The front window of a drone's zoom camera gets scratched, and dealers must change it in minutes. This part holds the window in the camera's shell. Heights in mm from the floor of the shell's opening.

- Opening: threaded M27 x 0.5 from 1.5 to 4.7, plain below. The shell's rim is at 5.4, and nothing may stand beyond it.
- A foam gasket, 24 outside, 21 bore and 1.0 thick, lies on the floor. It should end up 0.7 thick every time, whoever fits it.
- Window: flat glass, 24 across and 1 thick.
- View: 19 across at the window's front face, widening at 33.5° from the axis all round.
- No stray reflections into the lens.
- Turned by fingers or a simple tool, with no screws.
- Dry outdoor use, 800 a year.

A threaded ring does the whole job. It is turned from 6061 and anodised black, which keeps reflections down.

The ring is 4.5 mm long and screws home until its lower end meets the shell's floor. The window's pocket is 24.2 mm across and 1.7 mm deep. With 1 mm of glass in it, 0.7 mm is left for the gasket, so the squeeze doesn't depend on the hand that fits it.

A lip, 0.8 mm thick, holds the glass at its edge and leaves 21 mm clear, where the view is 20 mm across. Above it the bore opens in steps, to 22.6 mm and then 24.6 mm. A ray at 33.5° past the lip is at radius 11.8 mm by the front face, where the ring's inner edge is at 12.5 mm, so the corners of the picture stay free.

The front face lies 0.9 mm behind the shell's rim. Thirty-six notches, 0.25 mm deep, cross it and give fingers or a rubber tool their grip.

The model, in CadQuery:

```python
"""Lens bezel. Turned home onto its seat by its serrated rim.

Z points out of the camera, from the centre of its round shell; the floor of the opening is at z = 26.
"""

from math import hypot
import cadquery as cq

EDGE, LEAD_IN = 0.2, 0.3
BEZEL_R = 13.5
BEZEL_SEAT_Y = 26
BEZEL_FACE_Y = 30.5
LENS_HOLE_R = 10.5
SERRATIONS, SERRATION_R, SERRATION_DEPTH = 36, 0.8, 0.25
GLASS_R = 12
GLASS_T = 1
GASKET_FITTED = 0.7
GLASS_Y = BEZEL_SEAT_Y + GASKET_FITTED
BEZEL = [(GLASS_R + 0.1, BEZEL_SEAT_Y, EDGE), (BEZEL_R, BEZEL_SEAT_Y, LEAD_IN), (BEZEL_R, BEZEL_FACE_Y, LEAD_IN), (12.5, BEZEL_FACE_Y, EDGE), (12.3, 29.5), (11.5, 29.5, EDGE),
         (11.3, 28.5), (LENS_HOLE_R, 28.5, EDGE), (LENS_HOLE_R, GLASS_Y + GLASS_T), (GLASS_R + 0.1, GLASS_Y + GLASS_T)]


def corners(profile):
    """The profile with its chamfers cut: (r, z)."""
    out = []
    for k, (r, z, *cut) in enumerate(profile):
        if not cut:
            out.append((r, z))
            continue
        for other in (profile[k - 1], profile[(k + 1) % len(profile)]):
            run = hypot(other[0] - r, other[1] - z)
            out.append((r + (other[0] - r) * cut[0] / run, z + (other[1] - z) * cut[0] / run))
    return out


serration = cq.Solid.makeCylinder(SERRATION_R, 4, cq.Vector(-2, 0, 0), cq.Vector(1, 0, 0))
serrations = (
    cq.Workplane("XY", origin=(0, 0, BEZEL_FACE_Y + SERRATION_R - SERRATION_DEPTH))
    .polarArray(BEZEL_R, 0, 360, SERRATIONS)
    .eachpoint(lambda loc: serration.moved(loc), useLocalCoordinates=True)
)

bezel = (
    cq.Workplane("XZ")
    .polyline(corners(BEZEL))
    .close()
    .revolve(360, (0, 0, 0), (0, 1, 0))
    .cut(serrations)
)

result = bezel
```
